A rod end rides on an M6 bolt that stands out of a crank's flat face, and this small part sits between the two on the bolt. The rod end's ball is 9 mm wide with a 9 mm face. Once in each stroke the rod folds back across the crank's face, parallel to it. There its shank is 10 mm thick, and a lock nut on it measures 12.7 mm over its corners; neither may touch the crank. To spare the bolt from bending, the rod's axis should stay within 9 mm of the crank's face. The rod pulls with 350 N. 2,000 a year are needed, for a dry indoor machine.

The lock nut's corners decide the length. They reach 12.7 / 2 = 6.35 mm from the rod's axis, but the ball alone holds that axis only 4.5 mm from the crank. A spacer of 3 mm brings it to 7.5 mm, so the corners pass with 1.15 mm to spare and the shank with 2.5. More length would only bend the bolt further: 350 N at 7.5 mm is already 2.6 N m.

The outside is 10 mm, which supports the ball's whole 9 mm face. The bore is 6.2 mm, a free fit on M6, and chamfered by 0.3 mm at both ends, so that it seats flat and slips on easily.

It is turned from stainless steel 303 and parted to length. The bare metal won't rust, and there is no plating to creep under the clamped faces.

CAD program (CadQuery, mm):

```python
"""Short spacer."""

import cadquery as cq

CLEAR = {3: 3.4, 4: 4.5, 5: 5.5, 6: 6.2, 8: 8.4}
BEARING_GAP = 4
PIN_D = 6
SHORT_SPACER_L = 3
SPACERS = {"inner": (16, 12.1, BEARING_GAP), "outer": (27.9, 24, BEARING_GAP), "short": (10, CLEAR[PIN_D], SHORT_SPACER_L)}
MOUTH = 0.3  # chamfer of small bores


def ring(outside, bore, length):
    return cq.Workplane("XY").circle(outside / 2).circle(bore / 2).extrude(length)


spacer = (
    ring(*SPACERS["short"])
    .edges("%CIRCLE")
    .edges(cq.selectors.RadiusNthSelector(0))
    .chamfer(MOUTH)
)

result = spacer
```
